Seven rollers are linked by short chains in two rows at their rear ends. The second row needs a guard on the side that faces the load, so that nothing drops or reaches into its upper runs.

Coordinates: x from the robot's middle, y rearward, z from the floor. Roller axes lie at z 670, from x −381 to 381. Their hubs are 52 mm in diameter and turn. The chains are 08B, each closed by a joining link. They are drawn 16 mm wide, centred at y 382 and y 405, and their tops reach z 708.

Above them is a fixed bar with its underside at z 735. It has M4 threads at y 403, x ±90 and ±300. A rail stands behind, with its face at y 417.

The guard carries no load beyond a knock by hand. It must not touch either chain when the robot shakes. Build rate: 200 a year.

Only 7 mm separates the two chain rows, so the guard there has to be a single thin leaf. In 2 mm DC01 sheet, placed from y 392.5 to 394.5, it leaves 2.5 mm to each row.

That holds for the drawn width of 16 mm. Over its pins an 08B chain may measure 17 mm, which leaves 2 mm, and the spring clip of a joining link may stand out up to 3.9 mm more: it would strike the leaf by 1.9 mm. The chains' designer is therefore asked to close both rows with riveted links, whose pins stand out no further than the others. The second row is riveted before the rail goes on, as this leaves only 3.5 mm behind its pins; the first row, before the guard goes on. The guard is drawn for such links, so a repaired chain needs them too.

It hangs from the bar as a plain angle with one bend. The leaf reaches down to z 698: 10 mm below the chain's top, and 2 mm above the turning hubs. The flange runs back to y 411, which puts metal all round the screws and stays 6 mm off the rail. Four 4.5 mm holes take the M4 screws.

At 756 mm long, it covers the upper runs to within 3 mm of the end rollers' axes.

Laser cutting and one bend need no tool of their own. Paint keeps off rust.

The part in OpenSCAD (millimetres):

```openscad
// Chain guard, drawn half a turn round z from its place: y -393.5 here is y 393.5 on the robot. Hangs in front of the second row of chains. The first row runs open toward the deck, whose drive has no torque unless a dock switch is made.

$fn = 96;

CLEAR_4 = 4.5;  // ISO 273 clearance hole
ROLLER_Z = 670;
HUB_D = 52;
RAIL_Y = 417;
RAIL_T = 5;
GUIDE_BAR_TOP = 740;
ROW_YS = [382, 405];  // middles of the two rows of chains, counted rearward; their joining links must be riveted, as a spring clip would strike the guard
GUARD_SCREWS = [for (x = [-300, -90, 90, 300]) [x, -403]];

GUARD_Y = (ROW_YS[0] + ROW_YS[1]) / 2;
LENGTH = 756;
SHEET_T = 2;
BEND_R = 2;  // inside radius
eps = 0.01;

under = GUIDE_BAR_TOP - RAIL_T;

function arc(c, r, from, to) =
    let (n = $fn / 4)
    [for (i = [0:n]) let (a = from + (to - from) * i / n) c + r * [cos(a), sin(a)]];

// The section of the bent sheet, in (y, z).
module section() {
    front = 1 - GUARD_Y;
    back = 6 - RAIL_Y;
    bottom = ROLLER_Z + HUB_D / 2 + 2;
    outer_r = BEND_R + SHEET_T;
    bend = [front - outer_r, under - outer_r];

    polygon(concat(
        [[front, bottom]],
        arc(bend, outer_r, 0, 90),
        [[back, under], [back, under - SHEET_T]],
        arc(bend, BEND_R, 90, 0),
        [[front - SHEET_T, bottom]]
    ));
}

difference() {
    rotate([90, 0, 90])
        linear_extrude(LENGTH, center = true)
            section();

    for (p = GUARD_SCREWS)
        translate([p[0], p[1], under - SHEET_T - eps])
            cylinder(d = CLEAR_4, h = SHEET_T + 2 * eps);
}
```
